- Stops a battery pack from rattling in a robot vacuum, and cushions it when the carton is dropped with the robot upside down.
- Datum: centre of the battery bay's flat roof. The bay is 39.4 x 136.4 mm.
- The pack is 38 wide, 135 long and 19 high, and weighs 205 g. Its long edges are rounded to 7 mm, so its flat top is 24 mm wide.
- With the cover screwed on from below, the pack's top lies 1.0 mm under the roof.
- Load: a carton drop from 0.8 m, taken as 50 g, so about 100 N.
- The pack is pushed in from below and changed by the owner. Whatever fills the gap must stay in the robot.
- Dry, indoors. 100,000 a year.

The gap is only 1 mm, and it varies with the mouldings and the pack's wrap. A soft filler takes that up where a rigid rib would either rattle or press on the cells.

I use self-adhesive foam 1.5 mm thick, squeezed by a third to 1.0 mm, and stuck to the roof so that it stays when the pack comes out. It is die cut: a plain rectangle needs only a steel-rule die.

The pad is 30 x 100 mm. Across the pack, that covers the 24 mm flat and the start of both rounded edges. Along it, 18 mm stay free at each end of the bay, so its placing isn't critical. In the drop, 100 N over the flat's 2,400 mm² is 42 kPa. The foam may well flatten then; whether the pack survives is to be tested. Corners of 3 mm radius keep it from peeling.

The part in build123d (millimetres):

```python
"""Battery pad, drawn upside down: z = 0 is the face stuck to the bay's roof, and z points down to the pack."""

from build123d import *

DRAFT = 0.7
BATTERY_PAD, BATTERY_PAD_T = (30, 100), 1.5


def drafted(sketch, root, tip, mode=Mode.ADD, draft=DRAFT, on=Plane.XY):
    """Extrudes a sketch from the level root to the level tip, narrowing toward the tip."""
    base, solids = on.offset(root), []
    way = base.z_dir * (tip - root)
    for face in sketch.faces():
        solid = Solid.extrude(face.moved(base.location), way)
        sides = [f for f in solid.faces() if abs(f.normal_at().dot(base.z_dir)) < 0.5]
        solids.append(solid.draft(sides, Plane(base.origin, z_dir=way), draft) if draft else solid)
    add(solids, mode=mode)


def pad(places, size, root, tip, mode=Mode.ADD, r=0, draft=DRAFT, on=Plane.XY):
    with BuildSketch() as plan:
        with Locations(*places):
            RectangleRounded(*size, r) if r else Rectangle(*size)
    drafted(plan.sketch, root, tip, mode, draft, on)


with BuildPart() as foam:
    pad([(0, 0)], BATTERY_PAD, 0, BATTERY_PAD_T, r=3, draft=0)

result = foam.part
```
